A servo's last gear drives the horn through a standard 25-tooth, 5.9 mm spline with an M3 screw, at up to 2.16 N m and 108 N of side pull. With z = 0 at its underside, it runs on a 6 x 12 x 3 mm bearing on a fixed post from z 0, and in a 6 x 10 x 3 mm bearing from z 9.3; the spline must end at z 17.6. A 14-tooth, module 0.4 pinion, shifted +0.5, drives it at 11 mm centres and 2.93:1, with teeth from z 2.1 to 6.4. Above those teeth the pinion carries a 14.8 mm wheel. Fixed stops stand 97 degrees either side of mid travel, from 5.3 mm radius and z 6.2 up. A sensor key, 4.83 x 3.23 x 2.2 mm, presses in from below at z 3.3, its long side square to the line of gear centres at mid travel. Yearly need: 100,000.

Teeth, spline, stop lug and key pocket all belong on one shaft, and a lug reaching past the tooth roots would block a hob. I therefore metal injection mould the part in case-hardening steel, then tap it, harden the teeth, grind the bearing seats and nickel-plate it.

The ratio gives 41 teeth. They carry 2.16 N m / 8.2 mm = 263 N, on the 3.6 mm of their face, z 1.7 to 5.7, that the pinion covers. No hob rounds their roots here, and sharp corners in hardened steel would invite cracks, so the mould gives each root a 0.1 mm fillet. It fits under the pinion's tips, which stop 0.1 mm short of the root circle. The lower bearing sits inside the gear, in a 14 mm hub, so it adds little height and lies close under the tooth load.

The lug is 2 mm wide, reaches 8.2 mm radius and points away from the pinion at mid travel, so it never meets the neighbouring wheel. A 6.7 mm shoulder stops 0.2 mm short of the upper bearing.

Round the M3 thread the spline's root is 5.2 mm across, and stall torque gives about 90 MPa there.

The model, in FreeCAD:

```python
"""Output gear."""

import FreeCAD as App
import Part
from FreeCAD import Vector
from math import acos, cos, pi, radians, sin, tan

DRAFT = 0.5
MESH_4 = (0.4, 14, 41, 0.5, 0.04)
PRESSURE_ANGLE = 20
ROOT_R = 0.1  # fillet at the tooth roots, which fits under the pinion's tips
SLIP = 0.01
EDGE = 0.15
LEAD_IN = 0.3
OUTPUT_H = 17.6
OUTPUT_HUB_D, TEETH_FROM, TEETH_TO = 14, 1.7, 5.7
SHOULDER_D, JOURNAL_FROM, SPLINE_FROM, CORE_HOLE = 6.7, 9.1, 12.3, 1.5
SPLINE_TEETH, SPLINE_D, SPLINE_ROOT_D, SPLINE_LAND, SPLINE_CHAMFER = 25, 5.9, 5.2, 0.16, 0.4  # standard 25T horn spline
HORN_THREAD, HORN_THREAD_L, HORN_DRILL_D, HORN_DRILL_L = 3, 6, 2.5, 7.5  # M3 horn screw
UPPER_BEARING = (6, 10, 3)
LOWER_BEARING = (6, 12, 3)
RELIEF_D, RELIEF_H = 10, 0.3  # clears the lower bearing's inner ring
SLOT_W, SLOT_L, SLOT_R, SLOT_DEPTH = 3.2, 4.8, 1, 2.2  # takes the sensor coupler
GATE_ROOM = (1.6, 4.4, 0.4)  # grooves across the pocket for the coupler's gate mark: width, span, radius
LUG_W, LUG_R, LUG_H = 2, 8.2, 2.8  # the stop lug on the gear's upper face


def round_boss(x, y, z0, z1, d, draft=DRAFT):
    """A drafted boss or hole: d across at z0, narrowing toward z1."""
    far = d / 2 - abs(z1 - z0) * tan(radians(draft))
    return Part.makeCone(d / 2, far, abs(z1 - z0), Vector(x, y, z0), Vector(0, 0, z1 - z0))


def turned(points, y=0):
    """A half section, given as (diameter, z), revolved about an upright axis."""
    corners = [Vector(d / 2, y, z) for d, z in points]
    section = Part.Face(Part.makePolygon(corners + corners[:1]))
    return section.revolve(Vector(0, y, 0), Vector(0, 0, 1), 360)


def rounded_rectangle(x0, y0, x1, y1, z, r):
    """The outline of a rectangle with rounded corners, at a height."""
    c = r * (1 - cos(pi / 4))
    return Part.Wire([
        Part.makeLine(Vector(x0 + r, y0, z), Vector(x1 - r, y0, z)),
        Part.Arc(Vector(x1 - r, y0, z), Vector(x1 - c, y0 + c, z), Vector(x1, y0 + r, z)).toShape(),
        Part.makeLine(Vector(x1, y0 + r, z), Vector(x1, y1 - r, z)),
        Part.Arc(Vector(x1, y1 - r, z), Vector(x1 - c, y1 - c, z), Vector(x1 - r, y1, z)).toShape(),
        Part.makeLine(Vector(x1 - r, y1, z), Vector(x0 + r, y1, z)),
        Part.Arc(Vector(x0 + r, y1, z), Vector(x0 + c, y1 - c, z), Vector(x0, y1 - r, z)).toShape(),
        Part.makeLine(Vector(x0, y1 - r, z), Vector(x0, y0 + r, z)),
        Part.Arc(Vector(x0, y0 + r, z), Vector(x0 + c, y0 + c, z), Vector(x0 + r, y0, z)).toShape(),
    ])


def rounded_slot(z, length, width, radius, flare=0):
    """A rounded rectangle at a height, opened by flare all round."""
    x, y = length / 2 + flare, width / 2 + flare
    return rounded_rectangle(-x, -y, x, y, z, radius + flare)


def tip_d(module, teeth, shift):
    return module * (teeth + 2 + 2 * shift)


def root_d(module, teeth, shift):
    return module * (teeth - 2.5 + 2 * shift)


def wheel_of(mesh):
    return mesh[0], mesh[2], -mesh[3]


def backlash_of(mesh):
    return mesh[4]


def half_tooth(r, module, teeth, shift, backlash=0):
    """Half the angle that an involute tooth takes up at radius r."""
    a = radians(PRESSURE_ANGLE)
    at = acos(min(module * teeth / 2 * cos(a) / r, 1))
    return (pi / 2 + 2 * shift * tan(a) - backlash / module) / teeth + tan(a) - a - tan(at) + at


def polar(r, a):
    return Vector(r * cos(a), r * sin(a), 0)


def gear_outline(module, teeth, shift, backlash=0):
    """Spur teeth, the first on +x, drawn a little past the blank. Each involute is an arc, with a straight foot and a root fillet"""
    root, tip = root_d(module, teeth, shift) / 2, tip_d(module, teeth, shift + 0.02) / 2
    foot = max(root, module * teeth / 2 * cos(radians(PRESSURE_ANGLE)))
    flank = [(r, half_tooth(r, module, teeth, shift, backlash)) for r in (foot, (foot + tip) / 2, tip)]
    pitch, wide, land = 2 * pi / teeth, flank[0][1], flank[2][1]
    turn = pi / 2 - acos(ROOT_R / (root + ROOT_R))  # the angle that a root fillet takes up
    fillet_top = (root + ROOT_R) * cos(turn)  # the radius where it meets the tooth's foot
    edges = []
    for a in (k * pitch for k in range(teeth)):
        sides = []
        for side in (-1, 1):
            at = a + side * wide
            start, end = polar(root, at + side * turn), polar(fillet_top, at)
            centre = polar(root + ROOT_R, at + side * turn)
            outward = (start - centre) + (end - centre)
            middle = centre + outward * (ROOT_R / outward.Length)
            sides.append([
                Part.Arc(start, middle, end).toShape(),
                Part.makeLine(end, polar(foot, at)),
                Part.Arc(*[polar(r, a + side * h) for r, h in flank]).toShape()])
        # Up one side of the tooth, over its tip, down the other side and along the root
        edges.extend(sides[0])
        edges.append(Part.makeLine(polar(tip, a - land), polar(tip, a + land)))
        edges.extend(reversed(sides[1]))
        edges.append(Part.Arc(*[polar(root, a + h) for h in (wide + turn, pitch / 2, pitch - wide - turn)]).toShape())
    return Part.Face(Part.Wire(edges))


def tooth_gaps(z, height, gear, backlash=0):
    """The ring that cuts the teeth into a turned blank."""
    ring = Part.makeCylinder(tip_d(*gear) / 2 + 1, height)
    gaps = ring.cut(gear_outline(*gear, backlash).extrude(Vector(0, 0, height)))
    return gaps.translated(Vector(0, 0, z))


def grown(points, d):
    """The corners of a convex, counterclockwise polygon with its sides moved out by d."""
    corners = []
    for i, p in enumerate(points):
        before, after = p - points[i - 1], points[(i + 1) % len(points)] - p
        n1 = Vector(before.y, -before.x, 0).normalize()
        n2 = Vector(after.y, -after.x, 0).normalize()
        corners.append(p + (n1 + n2) * (d / (1 + n1.dot(n2))))
    return corners


def spline_grooves():
    """Vee grooves of the spline"""
    height = OUTPUT_H - SPLINE_FROM
    deep, mouth = (SPLINE_D - SPLINE_ROOT_D) / 2, pi * SPLINE_D / SPLINE_TEETH - SPLINE_LAND
    vee = [Vector(SPLINE_ROOT_D / 2 + x, y, 0) for x, y in (
        (0, -SPLINE_LAND / 2), (deep + 0.03, -mouth / 2), (deep + 0.1, 0), (deep + 0.03, mouth / 2), (0, SPLINE_LAND / 2))]
    wires = []
    for z, corners in ((SPLINE_FROM, vee), (OUTPUT_H, grown(vee, height * tan(radians(DRAFT / 2))))):
        corners = [p + Vector(0, 0, z) for p in corners]
        wires.append(Part.makePolygon(corners + corners[:1]))
    groove = Part.makeLoft(wires, True, True)
    return [groove.rotated(Vector(0, 0, 0), Vector(0, 0, 1), k * 360 / SPLINE_TEETH) for k in range(SPLINE_TEETH)]


def output_blank(stock=0):
    """The output gear before its thread is cut, with stock in both bearing seats."""
    gear = wheel_of(MESH_4)
    recess, depth, journal = LOWER_BEARING[1] - SLIP - stock, LOWER_BEARING[2], UPPER_BEARING[0] - SLIP + stock
    output = turned([
        (0, depth + RELIEF_H), (RELIEF_D, depth + RELIEF_H), (RELIEF_D, depth), (recess, depth), (recess, LEAD_IN), (LOWER_BEARING[1] + LEAD_IN, 0),
        (OUTPUT_HUB_D, 0), (OUTPUT_HUB_D, TEETH_FROM), (tip_d(*gear), TEETH_FROM), (tip_d(*gear), TEETH_TO),
        (SHOULDER_D + 2 * LEAD_IN, TEETH_TO), (SHOULDER_D, TEETH_TO + LEAD_IN), (SHOULDER_D, JOURNAL_FROM),
        (journal, JOURNAL_FROM), (journal, SPLINE_FROM - LEAD_IN), (SPLINE_D + 0.04, SPLINE_FROM),
        (SPLINE_D, OUTPUT_H - SPLINE_CHAMFER), (SPLINE_D - 2 * SPLINE_CHAMFER, OUTPUT_H), (0, OUTPUT_H)])
    output = output.cut(tooth_gaps(TEETH_FROM, TEETH_TO - TEETH_FROM, gear, backlash_of(MESH_4)))
    output = output.cut(spline_grooves())
    # Stop lug, over teeth that never come into mesh
    inset = LUG_H * tan(radians(DRAFT))
    lug = Part.makeLoft([
        rounded_rectangle(-LUG_W / 2, 0, LUG_W / 2, LUG_R, TEETH_TO, 0.2),
        rounded_rectangle(-LUG_W / 2 + inset, inset, LUG_W / 2 - inset, LUG_R - inset, TEETH_TO + LUG_H, 0.2 - inset)], True, True)
    output = output.fuse(lug).removeSplitter()
    # Pocket for the sensor coupler with its lead-in, and the shaft's cored middle
    mouth = depth + RELIEF_H
    output = output.cut(Part.Face(rounded_slot(mouth, SLOT_L, SLOT_W, SLOT_R)).extrude(Vector(0, 0, SLOT_DEPTH)))
    output = output.cut(Part.makeLoft([
        rounded_slot(mouth, SLOT_L, SLOT_W, SLOT_R, EDGE),
        rounded_slot(mouth + LEAD_IN, SLOT_L, SLOT_W, SLOT_R, EDGE - LEAD_IN * tan(radians(30)))], True, True))
    output = output.cut(Part.Face(rounded_slot(mouth, *GATE_ROOM)).extrude(Vector(0, 0, SLOT_DEPTH)))
    output = output.cut(round_boss(0, 0, mouth, OUTPUT_H - HORN_DRILL_L + 0.4, CORE_HOLE))
    return output.removeSplitter()


def make_output_gear():
    thread_end, drill_end = OUTPUT_H - HORN_THREAD_L, OUTPUT_H - HORN_DRILL_L
    # Countersunk thread for the horn screw
    thread = turned([(0, OUTPUT_H), (HORN_THREAD + 2 * EDGE, OUTPUT_H), (HORN_THREAD, OUTPUT_H - EDGE), (HORN_THREAD, thread_end), (HORN_DRILL_D, thread_end),
                     (HORN_DRILL_D, drill_end), (0, drill_end - HORN_DRILL_D / 2 * tan(radians(20)))])
    return output_blank().cut(thread).removeSplitter()


result = make_output_gear()
Part.show(result)
```
